- Fixed end flange of an ultra-high-vacuum cross, welded to its main tube.
- Datum: the sealing face. The tube, 63.5 mm outside and 60.3 mm inside, ends 9.5 mm behind it and is welded from the bore.
- Mates with a CF63 flange to ISO 3669: 113.5 mm across, eight M8 x 50 bolts on 92.2 mm, neighbour up to 19 mm thick.
- Copper gasket 82.3 x 63.7 x 2 mm in an 82.5 mm recess. The knife edge is 77.2 mm across, 0.65 mm deep, with a 20 degree flank.
- Gasket load: about 85 kN, shared by the bolts.
- Helium must reach the bolted seal from outside.
- No air may be trapped on the vacuum side.
- Baked at 450 °C. 300 a year.
- The shop has no form tool for the profile of the recess.

Turned from 304 bar: first the back and socket, then the bore and the whole seal profile in one chucking, so the edge runs true to the recess.

The socket is 63.75 mm across and 8 mm deep. Its shoulder meets the tube's end flush at 60.3 mm, so one seam in the bore closes the vacuum side while the gap behind stays open to the air.

Without a form tool, a narrow grooving tool cuts the recess. It cannot finish the flank right up to the wall, and leaves a flat 0.75 mm wide and 1.34 mm deep, clear of the clamped gasket, which reaches 1.0 mm.

At 17.5 mm thick, the flange leaves 13.5 mm of bolt for washer and nut behind the thickest neighbour. The eight holes are 8.4 mm, lightly countersunk. Two slots, 1.5 mm wide and 1.3 mm deep, run between holes from the rim into the recess and pass helium under the gasket.

The model, in build123d:

```python
"""Large flange."""

from math import radians, tan
from types import SimpleNamespace
from build123d import *

LARGE = SimpleNamespace(  # CF63 flange
    d=113.5, thick=17.5, ring_thick=19.0, ring_bore=67.0, tube=63.5, bore=60.3,
    holes=8, hole=8.4, circle=92.2, recess=82.5, knife=77.2, setback=9.5,
    pocket=12.7, seat=78.6, relief=0.5)  # this line, ring_thick and ring_bore are not used in this part
TIP_DEPTH, FLOOR_DEPTH = 0.65, 1.2  # of the knife edge, and of the floor inside it
FLANK, INNER_FLANK = 20, 60  # degrees from the face
RUN_OUT = 0.75  # flat that the lathe tool leaves between flank and wall of the fixed flanges, clear of the gasket
SOCKET_PLAY = 0.25  # on the tube's diameter
RIM_CHAMFER, EDGE_BREAK = 0.7, 0.2
GROOVE_R, GROOVE_DEPTH = 0.5, 0.3  # round the middle of each rim
SLOT_WIDTH, SLOT_DEPTH = 1.5, 1.3  # leak-check slots; they reach under the clamped gasket, which lies 1.0 deep


def knife_edge(cf, outer_r):
    """(r, z) from the bore outward: floor, foot, tip, end of the sealing flank."""
    tip = cf.knife / 2
    foot = tip - (FLOOR_DEPTH - TIP_DEPTH) / tan(radians(INNER_FLANK))
    fall = (outer_r - tip) * tan(radians(FLANK))
    return [(cf.bore / 2, -FLOOR_DEPTH), (foot, -FLOOR_DEPTH), (tip, -TIP_DEPTH), (outer_r, -TIP_DEPTH - fall)]


def socket(cf, back):
    """(r, z) from the back face to the bore, which runs flush with the tube's."""
    r = (cf.tube + SOCKET_PLAY) / 2
    return [(r, -back), (r, -cf.setback), (cf.bore / 2, -cf.setback)]


def corner(section, point):
    return section.vertices().sort_by_distance(point)[0]


def bolted_ring(cf, thick, inside):
    """A ring round the given inside, with grooved rim, bolt holes and leak-check slots. inside runs from back to front."""
    r = cf.d / 2
    with BuildPart() as ring:
        with BuildSketch(Plane.XZ) as section:
            Polygon((r, -thick), (r, 0), *inside[::-1], align=None)
            chamfer(section.vertices().group_by(Axis.X)[-1], RIM_CHAMFER)
            chamfer([corner(section, inside[0]), corner(section, inside[-1])], EDGE_BREAK)
            with Locations((r + GROOVE_R - GROOVE_DEPTH, -thick / 2)):
                Circle(GROOVE_R, mode=Mode.SUBTRACT)
        revolve()
        with PolarLocations(cf.circle / 2, cf.holes, start_angle=180 / cf.holes):
            Hole(cf.hole / 2)
        chamfer(ring.edges(Select.LAST).filter_by(GeomType.CIRCLE), EDGE_BREAK)
        with BuildSketch():
            with PolarLocations((cf.d + cf.recess) / 4, 2):
                SlotCenterToCenter((cf.d - cf.recess) / 2, SLOT_WIDTH)
        extrude(amount=-SLOT_DEPTH, mode=Mode.SUBTRACT)
    return ring.part


cf = LARGE

r = cf.recess / 2
seal = knife_edge(cf, r - RUN_OUT)

result = bolted_ring(cf, cf.thick, [*socket(cf, cf.thick), *seal, (r, seal[-1][1]), (r, 0)])
```
